Each main blade of our mini helicopter needs a holder that turns about the blade's length to change its pitch. That makes 10,000 a year. Origin: rotor centre; x outward along the spindle; mm.

On the 3 mm spindle sit two 3 x 6 x 2.5 ball bearings, from x 10.1 and from x 14, with a spacer between their inner rings. A thrust bearing of 6 outside diameter follows, from x 16.6 to 19.4, then a screw head of 3.8 diameter up to x 21.6. The blade pulls outward with 430 N, and the thrust bearing must take it through the outer ball bearing's outer ring. The blade's root, 4.6 thick with its washers, turns on an M2x14 bolt at x 27, which has 9 of plain shank and a lock nut. The root reaches in to x 22. The blade folds 90 degrees either way. The pitch link's ball lies at x 0, 17 ahead of the spindle. Its M1.6 stud has its shoulder at x 2.5 and 2.9 of thread.

The pull enters at the blade bolt and leaves at a shoulder between the two bearings, so I put all the metal on that line. The grip is milled from 7075-T6, with a reamed seat from each end.

The barrel is 9 mm in diameter, which leaves 1.5 mm round the bearings. The shoulder, bored 4.8 mm, is 1.4 mm wide. Beyond the outer seat the bore opens to 6.1 mm, so the thrust bearing and the screw go in freely.

The fork's gap is 4.65 mm, 0.05 mm over the blade's stack, and its mouth is flared so the washers are not scraped off. Bosses thicken both cheeks to 2.5 mm, but the 6.1 mm bore runs on through the fork and leaves 1.75 mm of that at the bolt. It is enough: on the nut's side 1.15 mm bears on plain shank, and 215 / (2 x 1.15) = 93 MPa is little for 7075-T6. The plain shank covers both shear planes: 430 / (2 x 3.14) = 68 MPa. The fork is open at the sides, for folding.

An arm leads forward to the link's stud. It slants inward from the barrel and ends in a boss 5 mm deep, enough for the whole thread.

The model, in build123d:

```python
"""Blade grip."""

import math
from build123d import *

BLADE_BOLT_R = 27
HORN_R = 17
SEAT_FIT = 0.01
LEAD_IN = 0.3
GRIP_BEARING = (3, 6, 2.5)  # MR63ZZ
DAMPER = (2.95, 5.95, 2.9)
DAMPER_SQUEEZE = 0.15  # under its stepped washer, so that the two dampers centre the spindle
STEP_WASHER = (3.05, 5, 0.6)
GRIP_SPACER = (3.05, 4.4, 1.4)
BARREL_D = 9
HUB_HALF = 9.4
DAMPER_SEAT = (6, 2.65)
BOLT_HOLE, BLADE_HOLE, BOLT_CUP = 2.05, 3, 4  # for the M2 bolt's plain shank; in the blade and its washers; for the bolt's head
GRIP_X = HUB_HALF - DAMPER_SEAT[1] + DAMPER[2] - DAMPER_SQUEEZE + STEP_WASHER[2]
GRIP_SHOULDER_X = GRIP_X + GRIP_BEARING[2]
GRIP_SEAT_X = GRIP_SHOULDER_X + GRIP_SPACER[2]
GRIP_SHOULDER_D, GRIP_RELIEF, GRIP_BARREL_END, FORK_ROOT = 4.8, 6.1, 19, 21.5
FORK_WIDTH, FORK_HEIGHT, FORK_CORNER, FORK_BEVEL = 8.6, 8.4, 1, 0.5
FORK_FLARE, FORK_FLARE_ANGLE = 1.5, 30
FORK_VENT, FORK_VENT_X = (3.6, 2), FORK_ROOT + 0.2
CUP_D, CUP_TOP, CUP_BEVEL, BOLT_SEAT = 6, 5.4, 0.7, 4.8
HORN_T, HORN_BOSS = 3.6, 5
BLADE_ROOT_T = 4.2
BLADE_WASHER, BLADE_PLAY = (BLADE_HOLE, 10, 0.2), 0.05
FORK_GAP = BLADE_ROOT_T + 2 * BLADE_WASHER[2] + BLADE_PLAY
STUD_REACH = 2.5
BASE = (Align.CENTER, Align.CENTER, Align.MIN)


def cosd(a):
    return math.cos(math.radians(a))


def sind(a):
    return math.sin(math.radians(a))


def polar(r, angle):
    return r * cosd(angle), r * sind(angle)


def place(origin, z_dir=(0, 0, 1), x_dir=None):
    return Plane(origin, x_dir=x_dir, z_dir=z_dir).location


def outline(corners):
    """A flat face through corners (x, y), or (x, y, radius) where they are rounded."""
    turns = []
    for a, b, c in zip(corners[-1:] + corners[:-1], corners, corners[1:] + corners[:1]):
        at = Vector(*b[:2])
        back, on = (Vector(*a[:2]) - at).normalized(), (Vector(*c[:2]) - at).normalized()
        radius, half = b[2] if len(b) > 2 else 0, back.get_angle(on) / 2
        run = radius * cosd(half) / sind(half)
        turns.append((at + back * run, at + (back + on).normalized() * (radius / sind(half) - radius) if radius else None, at + on * run))
    edges = [Edge.make_three_point_arc(*t) for t in turns if t[1] is not None]
    edges += [Edge.make_line(t[2], u[0]) for t, u in zip(turns, turns[1:] + turns[:1]) if (t[2] - u[0]).length > 1e-6]
    face = Face(Wire(edges))
    return face if face.normal_at().Z > 0 else -face


def mirrored(half):
    """Corners of one side (y > 0), followed by those of the other."""
    return half + [(c[0], -c[1], *c[2:]) for c in reversed(half) if c[1]]


def holes(spots, d, depth):
    """Spots are (point, the way in)."""
    with Locations(*[place(*spot) for spot in spots]):
        Cylinder(d / 2, depth, align=BASE, mode=Mode.SUBTRACT)


def countersinks(spots, d, size=LEAD_IN):
    """Lead-ins at 45 degrees on holes of d."""
    with Locations(*[place(*spot) for spot in spots]):
        Cone(d / 2 + size, d / 2, size, align=BASE, mode=Mode.SUBTRACT)


def inside_corners(sketch):
    """The vertices at which a sketch's outline turns inward."""
    face = sketch.faces()[0]
    ring = lambda v: sum(face.is_inside(Vector(v) + Vector(*polar(0.05, a + 1))) for a in range(0, 360, 20))
    return [v for v in sketch.vertices() if ring(v) > 10]


HORN_THREAD = ((STUD_REACH, -HORN_R, 0), (1, 0, 0))
GRIP_END = BLADE_BOLT_R + FORK_WIDTH / 2
GRIP_SEAT, GRIP_RELIEF_X = GRIP_BEARING[1] - SEAT_FIT, GRIP_SEAT_X + GRIP_BEARING[2]

r, half = BARREL_D / 2, HORN_T / 2
with BuildPart() as grip:
    with BuildSketch(Plane.YZ) as end_view:
        Circle(r)
        with Locations((-HORN_R / 2, 0)):
            SlotCenterToCenter(HORN_R, HORN_T)
        fillet(inside_corners(end_view), 2.1)
    extrude(amount=GRIP_BARREL_END)
    plan = [(GRIP_X, r), (GRIP_X, -r - 1.2, 1.1), (STUD_REACH + 2.6, half - HORN_R, 1.1), (STUD_REACH, half - HORN_R), (STUD_REACH, -HORN_R - half),
            (STUD_REACH + HORN_BOSS, -HORN_R - half), (STUD_REACH + HORN_BOSS, half - HORN_R - 0.6, 1.1), (GRIP_BARREL_END - 3.4, -r, 2.1),
            (GRIP_BARREL_END, -r), (GRIP_BARREL_END, r)]
    extrude(outline(plan), r, both=True, mode=Mode.INTERSECT)
    with BuildPart() as fork:
        extrude(outline(mirrored([(GRIP_BARREL_END, FORK_WIDTH / 2), (GRIP_END, FORK_WIDTH / 2, FORK_WIDTH / 2)])), FORK_HEIGHT / 2, both=True)
        chamfer(fork.edges().filter_by(Plane.XY).filter_by_position(Axis.X, FORK_ROOT, GRIP_END), FORK_BEVEL)
    with BuildPart() as cups:  # thicken both cheeks at the bolt
        with Locations((BLADE_BOLT_R, 0, -BOLT_SEAT)):
            Cylinder(CUP_D / 2, BOLT_SEAT + CUP_TOP, align=BASE)
        chamfer(cups.edges().sort_by(Axis.Z)[-1], CUP_BEVEL)
    flare = (GRIP_END, FORK_GAP / 2 + FORK_FLARE * math.tan(math.radians(FORK_FLARE_ANGLE)))
    extrude(Plane.XZ * outline(mirrored([(FORK_ROOT, FORK_GAP / 2, FORK_CORNER), (GRIP_END - FORK_FLARE, FORK_GAP / 2), flare])), r, both=True, mode=Mode.SUBTRACT)
    holes([((GRIP_X, 0, 0), (1, 0, 0))], GRIP_SEAT, GRIP_BEARING[2])
    countersinks([((GRIP_X, 0, 0), (1, 0, 0))], GRIP_SEAT)
    holes([((GRIP_X, 0, 0), (1, 0, 0))], GRIP_SHOULDER_D, GRIP_END)
    holes([((GRIP_SEAT_X, 0, 0), (1, 0, 0))], GRIP_SEAT, GRIP_BEARING[2])
    holes([((GRIP_RELIEF_X, 0, 0), (1, 0, 0))], GRIP_RELIEF, GRIP_END)
    countersinks([((GRIP_END, 0, 0), (-1, 0, 0))], GRIP_RELIEF)
    with BuildSketch(Plane.XY.offset(CUP_TOP)):
        with Locations((FORK_VENT_X, 0)):
            SlotOverall(*FORK_VENT)
    extrude(amount=-CUP_TOP, mode=Mode.SUBTRACT)
    holes([((BLADE_BOLT_R, 0, CUP_TOP), (0, 0, -1))], BOLT_HOLE, 2 * CUP_TOP)
    holes([((BLADE_BOLT_R, 0, CUP_TOP), (0, 0, -1))], BOLT_CUP, CUP_TOP - BOLT_SEAT)
    holes([HORN_THREAD], 1.6, HORN_BOSS + 1)

result = grip.part
```
